Rear tyres of a small orchard sprayer throw mud at its frame, and a shield on each side has to stop it. The shield lies against the outer face of a 38.1 mm square tube, which has two M5 threads at mid-height, 268 mm apart. Measured from the rear thread, a battery cradle ends 26 mm behind it, another cover begins 303 mm ahead of it, the deck lies 19 mm above, and the tyre's inner wall runs 46 mm out from the tube's face; the shield should reach at least 115 mm below the threads, live with grit and water, and fit left or right, ten a year.

Nothing loads this shield but mud, so a flat plate does. It is laser cut from 1.52 mm DC01 steel and powder coated against the wet. With no fold it needs no press brake, and it leaves 44 mm to the tyre.

It is 318 mm long, which fills the space between cradle and cover with 1 mm left behind and about 10 mm in front. It reaches 128 mm below the threads and 14 mm above them, 5 mm short of the deck.

The two 5.5 mm holes lie 25 mm from either end. That makes the plate symmetrical, so the same piece turns over for the other side. The lower corners are rounded to 10 mm, because they hang free where hands reach in.

The part in FreeCAD (millimetres):

```python
"""Rear liner: x runs forward and y up, and the rear thread lies at x = 229, y = 0."""

import FreeCAD as App
import Part
from FreeCAD import Vector

SKIN = 1.52
LINERS = {"Rear": (204, 522, 128), "Front": (842, 1178, 44)}  # from x, to x, drop
CLEAR = {3: 3.4, 4: 4.5, 5: 5.5, 6: 6.6, 8: 9, 10: 11}


def liner_screws(end):
    return LINERS[end][0] + 25, LINERS[end][1] - 25


def liner_flat(end):
    """Keeps the wheel's dirt off the frame; y = 0 is the square tube's middle."""
    x0, x1, drop = LINERS[end]
    flat = Part.makeBox(x1 - x0, 14 + drop, SKIN, Vector(x0, -drop, 0))
    top = [e for e in flat.Edges if e.BoundBox.ZLength > SKIN / 2 and e.CenterOfMass.y > 0]
    flat = flat.makeFillet(3, top)
    bottom = [e for e in flat.Edges if e.BoundBox.ZLength > SKIN / 2 and e.CenterOfMass.y < 0]
    flat = flat.makeFillet(10, bottom)
    for x in liner_screws(end):
        flat = flat.cut(Part.makeCylinder(CLEAR[5] / 2, SKIN + 2, Vector(x, 0, -1)))
    return flat


result = liner_flat("Rear")
Part.show(result)
```
